This part joins two frame webs round the corner of an underwater vehicle and carries the bumper there. The webs stand at right angles. Measure from the corner where their outer faces would meet: each web stops 92 mm short of it.

On each web a clamp block, 25 mm long, is centred 118 mm from that corner. Its groove is 20.06 mm wide and 19.8 mm deep, and holds the part against the web's outer face. An M5 bolt passes through the middle of the block, square to the web. The bumper is a soft tube of 20 mm bore that slides over the part and covers the turn.

The vehicle weighs 120 kg and may hit a tank wall at 0.5 m/s. That is 15 J, and over 10 mm of padding it makes 1,500 N on average along the corner's diagonal. The padding's push grows from nothing, so the peak is at least 3,000 N. Fresh water, eight a year.

The clamps and the bumper both call for 20 mm round, so this is solid aluminium bar with one quarter bend. At 20 mm it stands 0.2 mm proud of the groove, and the clamp bolts grip it.

The centreline radius is 100 mm. It could be at most 102 mm before the bend ran into the ends of the webs; 100 mm leaves 2 mm there, and 15.5 mm straight ahead of each block. The outer skin stretches by 10/100 = 10%, so the bar is 6061 bent in the T4 temper, which takes more stretch than T6. It is aged to T6 and then anodised, both after bending and drilling.

Treating the bend as a beam resting on the clamps, the bump's peak gives 1,500 N × 82 mm = 123 N m. The section modulus is 785 mm³, so the stress is 157 MPa. T4 may yield at 110 MPa, so a bar left in T4 would be 47 MPa over and could stay bent after a full bump. That is why I have it aged, 8 hours at 175 °C: T6 lifts the yield to 240 MPa, 1.5 times the stress, and the 20 mm stays.

Each straight tail is 44 mm long and passes right through its clamp. A 5.5 mm hole, 28 mm from the bend, takes the M5 bolt, so the bar cannot slide or turn out of the groove.

CAD program (build123d, mm):

```python
"""Corner bar. A quarter turn about z, from the +x axis to the +y axis, with a straight tail at each end.
The origin is the bend's centre; the webs' outer faces lie on x = 90 and y = 90, and would meet at (90, 90).
Bent in 6061-T4 and drilled, then aged to T6, then anodised."""

from build123d import *

CORNER_R = 100
CORNER_D = 20
CORNER_TAIL = 44
CORNER_BOLT = 28
CLEAR = {3: 3.4, 4: 4.5, 5: 5.5, 6: 6.6, 8: 9, 10: 11}
X, Y, Z = Vector(1, 0, 0), Vector(0, 1, 0), Vector(0, 0, 1)


class Bore(BasePartObject):
    """A round hole along -z that starts a little above its mouth."""

    def __init__(self, d, depth, above=1, mode=Mode.SUBTRACT):
        super().__init__(part=Solid.make_cylinder(d / 2, depth + above, Plane((0, 0, above), z_dir=-Z)), mode=mode)


def at(point, up=Z, along=None):
    """A place: the piece's origin at point, its z along up, its x along along."""
    up = Vector(up).normalized()
    along = along or (X if abs(up.X) < 0.9 else Y)
    return Plane(Vector(point), along - up * along.dot(up), up).location


with BuildPart() as part:
    with BuildLine():
        Line((CORNER_R, -CORNER_TAIL), (CORNER_R, 0))
        CenterArc((0, 0), CORNER_R, 0, 90)
        Line((0, CORNER_R), (-CORNER_TAIL, CORNER_R))
    with BuildSketch(Plane.XZ.offset(CORNER_TAIL)):
        with Locations((CORNER_R, 0)):
            Circle(CORNER_D / 2)
    sweep()
    with Locations(at((CORNER_R + CORNER_D / 2, -CORNER_BOLT, 0), X), at((-CORNER_BOLT, CORNER_R + CORNER_D / 2, 0), Y)):
        Bore(CLEAR[5], CORNER_D + 1)

result = part.part
```
